An aluminium hub in a robot joint needs a hard face, because the ends of three small steel planet gears may rub there at up to 360 rpm round the axis on 24 V and 720 rpm on 48 V, in grease and under little more than their own weight and their carrier's, 0.2 N in all. The hub's floor is flat, 27.00 mm across, with a 7.6 mm hole in its middle through which a 5.84 mm sun gear turns; a ring gear of 23.2 mm tooth bore will clamp the part on that floor. The planets, 10.2 mm across, circle at radius 7.2 mm, and 1,500 joints a year take one each.

The load is slight, so what matters is a hard, smooth face that can't turn or buckle. A flat ring of spring steel, 0.3 mm thick, does that. It is laser-cut from strip that is already hardened and polished, so no heat treatment follows to warp it.

The outside is 26.8 mm, which drops into the 27 mm seat and leaves a rim 1.8 mm wide under the ring gear's tooth tips. Between the tooth roots, 24.76 mm across, and the gear's outer chamfer, which starts at 26.35 mm, a band 0.8 mm wide is clamped all round.

The 8 mm bore stands 1 mm clear of the sun gear. The planets reach inward to radius 7.2 − 5.1 = 2.1 mm, past the bore's edge, so the washer is tumbled to take the burr off that edge.

CAD program (CadQuery, mm):

```python
"""Thrust washer."""

import cadquery as cq

THRUST_WASHER = (8, 26.8, 0.3)  # bore, outside, thickness; clamped under the ring gear; the planets float 0.2 to 0.6 before it

bore, outside, thickness = THRUST_WASHER

result = cq.Workplane("XY").circle(outside / 2).circle(bore / 2).extrude(thickness)
```
